This is the fixed body of the motor that pans a drone's 2.1 kg camera-style gimbal through 170° either way; heights run up from its lower, output face. It holds a 26 x 5 mm bearing at that face, a 50 mm stator from 11 to 21 mm whose windings stick out 3 mm at each end, and a cap that seats at 28 mm with a 49.97 mm spigot 2.5 mm long and M3 screws at (±26.5, ±9). The shaft's flange turns 1 mm below and carries a 2.5 mm pin, 27 mm off the axis, that reaches 5 mm in; a flat spiral spring, 3 mm wide, lies between that pin and a tang 15.5 mm off the axis and must not be overwound. The motor peaks at 0.45 N m and sheds 12 W in steady use. The body passes through a 74 mm opening. Forty a year, salt damp.

Bearing, stator and cap must share one axis and the stator's 12 W has to get out, so the body is turned from 6061-T6, which conducts heat well. It is 62 mm across and 28 mm high, and passes the opening with 6 mm to spare all round.

The bearing's bore is 26.02 mm and ends at a shoulder. The stator's 50 mm bore ends at a ledge 1.5 mm wide at 11 mm, with a recess below for the windings. The 6 mm wall outside the stator has room for the cap's four M3 threads.

In the output face a ring pocket 3 mm deep, from 33 to 59 mm across, takes the spring, and a notch in its hub holds the tang. Within the pocket an arc groove, 3.5 mm wide and 5.5 mm deep from the face, guides the pin. Its ends stop the shaft at about 172° either way, just past the working range, so the spring can't be overwound. The motor's peak presses the pin on a stop with 0.45 / 0.027 = 17 N.

CAD program (CadQuery, mm):

```python
"""Drive housing. For pan; the stops protect the parking spring, whose tang lies in a notch of the hub."""

import math

import cadquery as cq

B6803 = (17, 26, 5, 19.9)
DRIVE_D = 62
HOUSING_H = 28
COIL_D = 50
COIL_Z = 11
CAP_SCREWS = [(x, y) for x in (26.5, -26.5) for y in (9, -9)]
STOP_PIN_D = 2.5
STOP_SWEEP = 171
PAN_STOP_R = 27
PAN_STOP_DEPTH = 5.5
PARK_ROOM = (16.5, 29.5)
PARK_DEPTH = 3
PARK_TANG_R = 15.5
PARK_TANG_W = 2.5
GLUE_GAP = 0.02
PITCH = {2: 0.4, 2.5: 0.45, 3: 0.5, 4: 0.7, 5: 0.8, 8: 1.25}


def arc_slot(r, sweep, width, depth):
    """A round-ended slot about z, from -sweep to sweep degrees."""
    a, w = math.radians(sweep), width / 2
    c, s = math.cos(a), math.sin(a)
    tip = (r * c - w * s, r * s + w * c)
    return (
        cq.Workplane("XY")
        .moveTo((r + w) * c, -(r + w) * s)
        .threePointArc((r + w, 0), ((r + w) * c, (r + w) * s))
        .threePointArc(tip, ((r - w) * c, (r - w) * s))
        .threePointArc((r - w, 0), ((r - w) * c, -(r - w) * s))
        .threePointArc((tip[0], -tip[1]), ((r + w) * c, -(r + w) * s))
        .close()
        .extrude(depth)
    )


def drive_housing(stop_r, depth, sweep):
    """The shaft's pin runs in an arc between these angles."""
    r, seat, coil = DRIVE_D / 2, (B6803[1] + GLUE_GAP) / 2, COIL_D / 2
    body = (
        cq.Workplane("XZ")
        .polyline([
            (seat + 0.4, 0), (r - 0.5, 0), (r, 0.5), (r, HOUSING_H - 0.3), (r - 0.3, HOUSING_H),
            (coil + 0.5, HOUSING_H), (coil, HOUSING_H - 0.5), (coil, COIL_Z),
            (coil - 1.5, COIL_Z), (coil - 1.5, 7), (seat - 1.2, 7), (seat - 1.2, B6803[2]),
            (seat, B6803[2]), (seat, 0.4),
        ])
        .close()
        .revolve(360, (0, 0, 0), (0, 1, 0))
        .cut(arc_slot(stop_r, sweep, STOP_PIN_D + 1, depth))
    )
    # A blind thread, with the tap drill three pitches deeper.
    return (
        body.copyWorkplane(cq.Workplane("XY", origin=(0, 0, HOUSING_H)))
        .pushPoints(CAP_SCREWS)
        .cboreHole(3 - PITCH[3], 3, 10, 10 + 3 * PITCH[3])
    )


park_room = (
    cq.Workplane("XY")
    .circle(PARK_ROOM[1])
    .circle(PARK_ROOM[0])
    .extrude(PARK_DEPTH)
)
tang_notch = (
    cq.Workplane("XY")
    .center(PARK_ROOM[0], 0)
    .slot2D(2 * (PARK_ROOM[0] - PARK_TANG_R) + PARK_TANG_W, PARK_TANG_W)
    .extrude(PARK_DEPTH)
)

result = (
    drive_housing(PAN_STOP_R, PAN_STOP_DEPTH, STOP_SWEEP)
    .cut(park_room)
    .cut(tang_notch)
)
```
